We need the top cover of a bench dish filler, 50 a year. Datum: the housing's front left corner, x right, y back, z = 0 on the support spacers.

- Housing 600 × 450; the panels' upper edges lie at z −19.8.
- Six spacers, 10 across, for M4 screws: x 26.2 and 503.8; y 18, 170 and 322. The screws also earth the cover.
- Under the cover lies the deck, x 19.2–596, y 1.5–448.5, z −16.8 to −8.8. Below it, right of x 509, are mains electrics.
- A stiff rack stands on the cover over x 41–489, y 73–183, and weighs 40 N loaded. Its four 93 mm bores, at x 106, 212, 318, 424 and y 125, pass dishes down.
- Through the cover to that rack rise 8 mm dowels at (146, 166) and (464, 166), and 3 mm pins 49 left (y 121) and right (y 129) of each bore's centre. An 8 mm magnetic switch looks up at (49, 97).
- A second rack, filling x 41–489, y 272–382, is lowered through the cover 8 mm to the right and slid left.

Agar gets spilt on it and wiped off.

The cover carries a rack, lets dishes and pins through and closes the housing. I make it from 1.2 mm steel, laser-cut, folded, welded at the corners and powder coated, which suits 50 a year and a wiped surface. The six screw seats are masked from the powder, 8 mm across, so that the 7 mm screw heads bear on bare steel even 0.25 mm off centre in their holes, and earth the cover.

Four skirts of 20 mm stiffen the edges and end 1 mm above the panels. At front and rear they pass the deck by 0.3 mm, less about 0.1 mm of paint, so the depth over them is folded to 450 ± 0.3 mm. Folding alone leaves an opening of 1.2 × 1.2 mm into the housing at each corner, and on the right agar could run through it past the deck to the mains electrics. So all four corners are welded shut, with the 0.4 mm seams between the skirts, and ground flush before coating, to the bends' outer radius of 2.4 mm. The rack's ends lie about 15 mm from the lines of the spacers, so its 40 N enters the sheet close to its supports and not in mid-span.

The dish holes are 94 mm, half a millimetre outside the rack's bores all round, so no lid catches on the sheet. The pins get slots 4.5 mm wide that run into these holes, and the dowels get 10 mm holes. The switch's hole is 16 mm, which keeps steel 4 mm away from it.

The rear cut-out is 458 × 112 mm: the rack, its 8 mm slide and 1 mm on every side. Its edges are broken by 0.3 mm because hands reach past them.

The part in CadQuery (millimetres):

```python
"""Top cover. Heights count from the bench: the brief's z = 0 is z = 378.8 here."""

import cadquery as cq

SKIN = 1.2  # bent at an inside radius of one thickness
BEND = 2 * SKIN  # outside radius, also of the welded corners
EDGE_BREAK = 0.3  # on the outline, the dish holes and the rear cut-out
CLEAR = {2: 2.4, 3: 3.4, 4: 4.5, 5: 5.5, 6: 6.6, 8: 9.0}
WIDTH = 600
DEPTH = 450
TOP_Z = 380
SKIRT = 20
COVER_SCREW_Y = (18, 170, 322)
MID_X, LANE = 265, 106
LANES = [(i - 1.5) * LANE for i in range(4)]
SUPPLY_Y, OUTPUT_Y = 125, 330
FRAME_T = 10
LEFT_GAP, RIGHT_GAP = 20, 90
INNER_X = (SKIN + LEFT_GAP + FRAME_T, WIDTH - SKIN - RIGHT_GAP - FRAME_T)
FRAME_X = (INNER_X[0] - FRAME_T / 2, INNER_X[1] + FRAME_T / 2)
RACK_L = 448
RACK_Y = (-52, 58)
RACK_BORE = 93
LOCATOR_D = 8
KEYHOLE_SLIDE = 8
RELEASE_X = 49
RELEASE_Y = 4

COVER_SCREWS = [(x, y) for x in FRAME_X for y in COVER_SCREW_Y]
# these four are relative to the middle of the supply rack
RELEASES = [(x + s * RELEASE_X, s * RELEASE_Y) for x in LANES for s in (-1, 1)]
LOCATORS = [(-119, 41), (199, 41)]
RACK_SWITCH = (-216, -28)
LIFT_RODS = [(x, 0) for x in LANES]
RACK_WAY = ((MID_X - RACK_L / 2 - 1, MID_X + RACK_L / 2 + KEYHOLE_SLIDE + 1), (OUTPUT_Y - RACK_Y[1] - 1, OUTPUT_Y - RACK_Y[0] + 1))  # in the cover


def body(inset):
    """The cover's outside, or the room in it, with all but the four lower edges round."""
    return (
        cq.Workplane("XY", origin=(inset, inset, TOP_Z - SKIRT))
        .box(WIDTH - 2 * inset, DEPTH - 2 * inset, SKIRT - inset, centered=False)
        .edges("|Z or >Z")
        .fillet(BEND - inset)
    )


def supply():
    """The top face, from the middle of the supply rack."""
    return cq.Workplane("XY", origin=(MID_X, SUPPLY_Y, TOP_Z))


# the outside, then the room in it; the corners are welded shut against agar
cover = body(0).cut(body(SKIN))
cover = cover.faces("<Z").edges().chamfer(EDGE_BREAK)

(way_x0, way_x1), (way_y0, way_y1) = RACK_WAY
rack_way = (
    cq.Workplane("XY", origin=(way_x0, way_y0, TOP_Z - SKIN))
    .box(way_x1 - way_x0, way_y1 - way_y0, SKIN, centered=False)
    .edges("|Z")
    .fillet(6)
)
dish_holes = supply().pushPoints(LIFT_RODS).circle((RACK_BORE + 1) / 2).extrude(-SKIN)

# both rims of the dish holes and of the rear cut-out
cover = (
    cover.cut(dish_holes)
    .cut(rack_way)
    .edges("not |Z")
    .edges(
        cq.selectors.BoxSelector(
            (INNER_X[0], SUPPLY_Y - RACK_BORE, TOP_Z - SKIN - 0.5),
            (INNER_X[1], way_y1 + 5, TOP_Z + 0.5),
            boundingbox=True,
        )
    )
    .chamfer(EDGE_BREAK)
)

cover = (
    cover.cut(supply().pushPoints(RELEASES).slot2D(8, 4.5).extrude(-SKIN))
    .cut(supply().pushPoints(LOCATORS).circle((LOCATOR_D + 2) / 2).extrude(-SKIN))
    .cut(supply().pushPoints([RACK_SWITCH]).circle(16 / 2).extrude(-SKIN))
    .cut(
        cq.Workplane("XY", origin=(0, 0, TOP_Z))
        .pushPoints(COVER_SCREWS)
        .circle(CLEAR[4] / 2)
        .extrude(-SKIN)
    )
)

result = cover
```
